In a robot's wrist, a round steel plate shuts the room of the motors off from the hollow forearm. Oil and wash water may reach the forearm, but not the motors. The joint under the plate needs a static seal.

- Seat: an iron ledge with a 120 mm opening, inside a bore of 164 mm; its machined face is a recess 161 mm across and 3 mm deep
- Plate: 3 mm thick, 158 mm across
- Eight M5 screws on a circle of 138 mm, the first on the x axis
- Gap when tightened: 1 mm
- IP67, mineral oil, warm from the motors
- It is reached only with the wrist off, so it should go in without fuss
- 400 a year

The gap is 1 mm, so a sheet of 1.2 mm is squeezed by a sixth. That is enough to fill tool marks without bowing the 3 mm plate. NBR stands mineral oil.

An O-ring would need a groove, one more cut in the casting. A flat ring covers the ledge instead: 120 mm inside and 158 outside, level with the plate's edge.

Eight holes of 5.5 mm pass the screws. Inside each hole 6.25 mm of rubber remains unbroken, so water that creeps along a thread still meets a seal. The recess, 1.5 mm wider all round, keeps the ring roughly central while the plate goes on.

It is cut from sheet on a steel-rule die, holes included.

The part in CadQuery (millimetres):

```python
"""Bulkhead gasket."""

import cadquery as cq

GASKET_SHEET = 1.2
CLEAR = {3: 3.4, 4: 4.5, 5: 5.5, 6: 6.6, 8: 9, 10: 11, 12: 13.5, 16: 17.5, 20: 22, 24: 30}
BULKHEAD_OUTER = 158
BULKHEAD_BORE = 120
BOLT_COUNT, BOLT_PCD, BOLT_D = 8, 138, 5

gasket = (
    cq.Workplane("XY")
    .circle(BULKHEAD_OUTER / 2)
    .circle(BULKHEAD_BORE / 2)
    .extrude(GASKET_SHEET)
    .polarArray(BOLT_PCD / 2, 0, 360, BOLT_COUNT)
    .circle(CLEAR[BOLT_D] / 2)
    .cutThruAll()
)

result = gasket
```
